At the mouth of an upright steel tube, 26.9 mm outside and 24.5 mm in the bore, a chrome-plated leg of 22 mm diameter slides up and down about ten times a day, and this part guides it there and covers the tube's cut edge. A clamp 45 mm below the mouth pushes the leg backward, so up to 1,150 N presses on the guide; the clamp's housing begins 34 mm below the mouth on the outside. It must stay put as the leg moves and survive daily wiping; any mould must do without slides, and 20,000 are needed a year.

Polypropylene slides on chrome without scratching it and resists cleaning agents. One moulding does three jobs.

A sleeve lines the top 20 mm of the bore. It is 0.85 mm thick and leaves the leg 0.4 mm of play at its lower, tightest end. The clamp's 1,150 N over 22 × 20 mm averages 2.6 MPa, with more at the tight lower end. Draft opens the sleeve upward, and its outside grows with it to fill the tube's mouth.

A 2 mm lip sits on the cut edge and takes the push when the collar is pressed home. Outside, a 16 mm skirt grips the tube. Its bore is 27.5 mm, and six small ribs stand 0.2 mm into the tube's surface, so they crush and take up the tube's tolerance. The ribs taper at their lower ends to start easily.

The outside is 31 mm across with a rounded top edge. Everything draws along the axis, so a two-plate mould is enough.

CAD program (OpenSCAD, mm):

```openscad
// Collar. The skirt grips the upright, the lip sits on its mouth, and the sleeve lines its bore.
// The skirt's lower end is on z = 0, and the upright's mouth is at z = 16.

$fn = 96;

TUBE_D = 26.9;  // EN 10220 size
INNER_D = 22;
COLLAR_D = 31;
COLLAR_H = 18;
COLLAR_LIP = 2;
COLLAR_EDGE_R = 1.5;
SKIRT_BORE = 27.5;
SLEEVE_L = 20;
SLEEVE_T = 0.85;
GUIDE_PLAY = 0.4;  // on the diameter, at the sleeve's lower end
// the skirt's ribs are crushed as they grip the tube
CRUSH_RIBS = 6;
CRUSH_R = 0.6;
CRUSH_L = 9;
CRUSH = 0.4;
// drafts in degrees; the skirt's inside corner is rounded by half of ROOT_R
DRAFT = 1;
SEAT_DRAFT = 0.6;
ROOT_R = 0.6;

mouth = COLLAR_H - COLLAR_LIP;
eps = 0.01;

// Rises from z = 0, with a lead-in below.
module crush_rib() {
    tip = CRUSH_R - CRUSH_L * tan(SEAT_DRAFT);
    rotate_extrude()
        polygon([
            [0, -4 * CRUSH_R],
            [CRUSH_R / 5, -4 * CRUSH_R],
            [tip, 0],
            [CRUSH_R, CRUSH_L],
            [CRUSH_R, CRUSH_L + eps],  // into the lip
            [0, CRUSH_L + eps],
        ]);
}

// Half profile of the collar's bore, grown by a wall: narrowest at the sleeve's lower end.
// It runs past both ends by over.
module sleeve_cone(grow = 0, over = 0) {
    r = (INNER_D + GUIDE_PLAY) / 2 + grow;
    h = SLEEVE_L + COLLAR_LIP;
    translate([0, mouth - SLEEVE_L])
        polygon([
            [0, -over],
            [r - over * tan(SEAT_DRAFT), -over],
            [r + (h + over) * tan(SEAT_DRAFT), h + over],
            [0, h + over],
        ]);
}

// Half profile of a cone of radius r at z = 0 that narrows upwards, its top edge rounded by edge_r.
// It runs past its lower end by over.
module rounded_cone(r, h, draft, edge_r, over = 0) {
    steps = 24;
    z = h - edge_r;
    x = r - z * tan(draft) - edge_r / cos(draft);
    polygon(concat(
        [[0, -over], [r + over * tan(draft), -over]],
        [for (i = [0:steps])
            let (a = draft + (90 - draft) * i / steps)
            [x + edge_r * cos(a), z + edge_r * sin(a)]],
        [[0, h]]
    ));
}

module skirt() {
    rounded_cone(SKIRT_BORE / 2, mouth, SEAT_DRAFT, ROOT_R / 2, over = eps);
}

module ribs() {
    for (i = [0:CRUSH_RIBS - 1])
        rotate([0, 0, i * 360 / CRUSH_RIBS])
            translate([(TUBE_D - CRUSH) / 2 + CRUSH_R, 0, mouth - CRUSH_L])
                crush_rib();
}

module collar() {
    rotate_extrude()
        difference() {
            union() {
                difference() {
                    rounded_cone(COLLAR_D / 2, COLLAR_H, DRAFT, COLLAR_EDGE_R);
                    skirt();
                }
                sleeve_cone(SLEEVE_T);
            }
            sleeve_cone(over = eps);
        }
    ribs();
}

collar();
```
